A belt pulley drives the strain-wave reducer of a robot's wrist, and the reducer's input can't bear the belt's side pull. This part holds the two bearings of the pulley's shaft and keeps the reducer's grease off the belt. Distances are from the reducer's rear face, outwards. That face is 79 mm across, with six M4 screws on a 71 circle and a recess of 48 × 2.3 mm. The bearings are sealed, 8 × 16 × 5 with flanges of 18 × 1.1; they lie at 1.5 to 6.5 and 8 to 13 mm, flanges facing apart. The pulley, 63 mm across, starts at 7 mm and is hollowed 30 mm wide and 6.5 mm deep to reach back over the outer bearing. The belt's middle is at 11 mm. It pulls with 41 N at peak torque, plus its tension, at up to 2,250 rpm. 400 a year.

The belt's pull should pass straight into a bearing, so the cap carries a slim neck that goes up inside the pulley. The outer bearing's middle then lies at 10.5 mm, half a millimetre from the belt's, and the shaft hardly bends.

The neck is 27 mm across, 1.5 mm clear of the pulley's hollow all round. Its 16 mm bore takes both bearings, and their flanges rest on its two ends, 9.2 mm apart, so neither can move inwards. A 19 mm counterbore makes room for the inner flange.

The flange is 78 mm across but only 3 mm thick, because screw heads and belt share the space beside it. That thinness, and the bearing seats, are why I turn it from C45 steel. A 2 mm spigot, 0.04 mm under size, centres it in the reducer's recess. Six 4.5 mm holes are drilled on the mill, and the part is blackened.

The model, in CadQuery:

```python
"""J5 bearing cap. z = 0 is the end of its spigot, 2 mm inside the reducer's rear face; z points outwards, to the pulley."""

import cadquery as cq

CLEARANCE = {3: 3.4, 4: 4.5, 5: 5.5, 6: 6.6, 8: 9, 10: 11}
LEAD = 0.5  # lead-in chamfer of seats and spigots
PLAY = 0.04

SW17_LENGTH = 28
SW17_PCD = 71
BEARING_688 = (8, 16, 5)
FLANGE_688, SPACER_688 = (18, 1.1), (10, 8.1, 1.5)
J5_CAP_T = 3
J5_BEARINGS = [SW17_LENGTH + SPACER_688[2] + k * (BEARING_688[2] + SPACER_688[2]) for k in (0, 1)]  # from the unit's output face
SW17_RECESS = 48
J5_CAP_FACES = [round(z - SW17_LENGTH + 2, 2) for z in (J5_BEARINGS[0] + FLANGE_688[1] + 0.05, J5_BEARINGS[1] + BEARING_688[2] - FLANGE_688[1] - 0.05)]  # between the bearings' flanges

spigot_r = (SW17_RECESS - PLAY) / 2
flange_r = 78 / 2
boss_r = 27 / 2
bore_r = 19 / 2
seat_r = BEARING_688[1] / 2
flange_top = 2 + J5_CAP_T
shoulder, top = J5_CAP_FACES

# (radius, z): up the outside, then down the inside
profile = [
    (spigot_r - LEAD, 0),
    (spigot_r, LEAD),
    (spigot_r, 2),
    (flange_r - LEAD, 2),
    (flange_r, 2 + LEAD),
    (flange_r, flange_top - LEAD),
    (flange_r - LEAD, flange_top),
    (boss_r, flange_top),
    (boss_r, top - LEAD),
    (boss_r - LEAD, top),
    (seat_r + LEAD, top),
    (seat_r, top - LEAD),
    (seat_r, shoulder + LEAD),
    (seat_r + LEAD, shoulder),
    (bore_r, shoulder),
    (bore_r, LEAD),
    (bore_r + LEAD, 0),
]

cap = cq.Workplane("XZ").polyline(profile).close().revolve(360, (0, 0), (0, 1))

# J5 case screws
screw_holes = (
    cq.Workplane("XY")
    .workplane(offset=1)
    .polarArray(SW17_PCD / 2, 0, 360, 6)
    .circle(CLEARANCE[4] / 2)
    .extrude(J5_CAP_T + 2)
)

result = cap.cut(screw_holes)
```
